A connecting rod with pivots 80 mm apart is used twice in each robot arm: once from a motor crank to the forearm, and once from a fixed wall to the piece that keeps the gripper level. In both places an M3 screw comes through the neighbour into the rod at the first pivot, and another passes through the rod into the next piece at the second. Neighbouring layers leave 3.6 mm for the rod's thickness. With the arm drawn back, a fixed edge comes within 4.2 mm of the crank rod's centre line. The crank rod pushes or pulls with up to 12 N when its motor stalls. 1,000 a year.

Both places hold a screw at one end and turn on a screw at the other. One part therefore serves twice: it is tapped M3 at the first pivot and drilled 3.1 mm at the second.

The fixed edge limits the width to 8.4 mm. At 7.3 mm the rod clears it by 0.55 mm and keeps 2.1 mm of material beside the running hole.

Pushing is the worse load, since a thin strip can buckle sideways. For 3 mm acrylic, π² × 3,000 × 16.4 / 80² = 76 N, six times the 12 N from a stalled motor.

The rod is a plain strip with round ends, laser-cut from cast acrylic. Both holes are drilled in a jig after cutting, because the spacing decides how true the parallelogram runs.

The part in build123d (millimetres):

```python
"""Rod."""

import math
from build123d import *

T = 3.0  # cast acrylic
PIVOT = 3.1
M2, M3 = 2.0, 3.0
BASE_X = -75.0
POST_PITCH = 49.0
POSTS = [(BASE_X + a * POST_PITCH / 2, b * POST_PITCH / 2) for a in (-1, 1) for b in (-1, 1)]
SERVO_OFFSET = 5.5
HORN_HOLES = (5.5, 8.0, 10.5, 14.0)  # along each arm
INNER_HORN_R, SHORT_HORN_R, HORN_R = HORN_HOLES[1:]
COLLAR_PITCH = 19.6
LINK, CRANK_L = 80.0, 35.0
SHOULDER = Vector(15.5, 122.5)
LEVEL_L, LEVEL_ANGLE = 39.5, 152.0  # shoulder to the levelling rod's foot
LUG_L, LUG_ANGLE = 19.0, 60.0  # elbow to the triangle's front corner
ROD_W = 7.3
GRIP_SCREW_X = 16.0
GRIP_SCREW_Y = 8.3
MODULE = 2.0
JAW_TEETH, SERVO_TEETH, GEAR_TEETH = 9, 12, 14
JAW_Y, GEAR_CENTRES = MODULE * JAW_TEETH / 2, MODULE * (SERVO_TEETH + GEAR_TEETH) / 2
MESH_ANGLE = -math.degrees(math.asin(JAW_Y / GEAR_CENTRES))  # servo shaft to the right jaw's pivot
JAW_X = SERVO_OFFSET + GEAR_CENTRES * math.cos(math.radians(MESH_ANGLE))
DRIVE_R = 8.5
PAIR_R = 6.6
PAIR_ANGLE = -90.0
SLEEVE_D = 4.5
JAW_BORE = SLEEVE_D + 0.1


def polar(length, angle):
    return Vector(length, 0).rotate(Axis.Z, angle)


def both_sides(*spots):
    return [(x, side * y) for x, y in spots for side in (-1, 1)]


COLLAR_SCREWS = both_sides((-SERVO_OFFSET, COLLAR_PITCH / 2))
GRIP_SCREWS = both_sides((-GRIP_SCREW_X, GRIP_SCREW_Y), (GRIP_SCREW_X, GRIP_SCREW_Y))
JAW_PIVOTS = both_sides((JAW_X, JAW_Y))
FRONT_EYE, REAR_EYE = polar(LUG_L, LUG_ANGLE), polar(LEVEL_L, LEVEL_ANGLE)
PAIR_SCREW, ORIGIN = polar(PAIR_R, PAIR_ANGLE), Vector(0, 0)
LINK_END, DRIVE_SCREW = Vector(LINK, 0), Vector(DRIVE_R, 0)
WALL_SCREWS = [SHOULDER + screw for screw in COLLAR_SCREWS]
BASE_HORN_SCREWS = [(end * r, 0) for r in (INNER_HORN_R, HORN_R) for end in (-1, 1)]  # along the arm, against its tipping moment
DRILLED = {
    "Base plate": {M3: [(x - BASE_X, y) for x, y in POSTS] + COLLAR_SCREWS},
    "Turret floor": {M2: BASE_HORN_SCREWS},
    "Left wall": {M3: WALL_SCREWS, PIVOT: [SHOULDER + REAR_EYE]},
    "Right wall": {M3: WALL_SCREWS},
    "Inner wall": {M3: [SHOULDER]},
    "Left link": {M3: [LINK_END]},
    "Right link": {M3: [LINK_END], PIVOT: [ORIGIN]},
    "Crank": {PIVOT: [(CRANK_L, 0)]},
    "Rod": {M3: [ORIGIN], PIVOT: [LINK_END]},
    "Wrist rod": {PIVOT: [ORIGIN, LINK_END]},
    "Triangle": {M3: [FRONT_EYE, REAR_EYE], PIVOT: [ORIGIN]},
    "Left forearm": {PIVOT: [ORIGIN, LINK_END]},
    "Right forearm": {M3: [(-CRANK_L, 0)], PIVOT: [ORIGIN, LINK_END]},
    "Gripper plate": {M3: GRIP_SCREWS, PIVOT: JAW_PIVOTS},
    "Jaw keeper": {M3: JAW_PIVOTS},
    "Wrist cheek": {M3: [ORIGIN]},
    "Wrist lug": {M3: [ORIGIN, FRONT_EYE]},
    "Right jaw": {M3: [DRIVE_SCREW], JAW_BORE: [ORIGIN]},
    "Left jaw": {JAW_BORE: [ORIGIN]},
    "Jaw gear": {PIVOT: [ORIGIN, DRIVE_SCREW]},
    "Servo gear": {M3: [PAIR_SCREW]},
}


def drilled_holes(piece):
    for d, spots in DRILLED[piece].items():
        with Locations(*spots):
            Hole(d / 2)


def bar(start, end, start_w, end_w=None):
    """A strip along x between two round ends."""
    a, b = start_w / 2, (end_w or start_w) / 2
    lean = math.degrees(math.acos((a - b) / (end - start)))
    with BuildSketch(mode=Mode.PRIVATE) as strip:
        with BuildLine():
            tail = ThreePointArc(*(Vector(start, 0) + polar(a, k) for k in (lean, 180, -lean)))
            nose = ThreePointArc(*(Vector(end, 0) + polar(b, k) for k in (-lean, 0, lean)))
            Line(tail @ 1, nose @ 0)
            Line(nose @ 1, tail @ 0)
        make_face()
    return strip.sketch


with BuildPart() as p:
    extrude(bar(0, LINK, ROD_W), amount=T)
    drilled_holes("Rod")

result = p.part
```
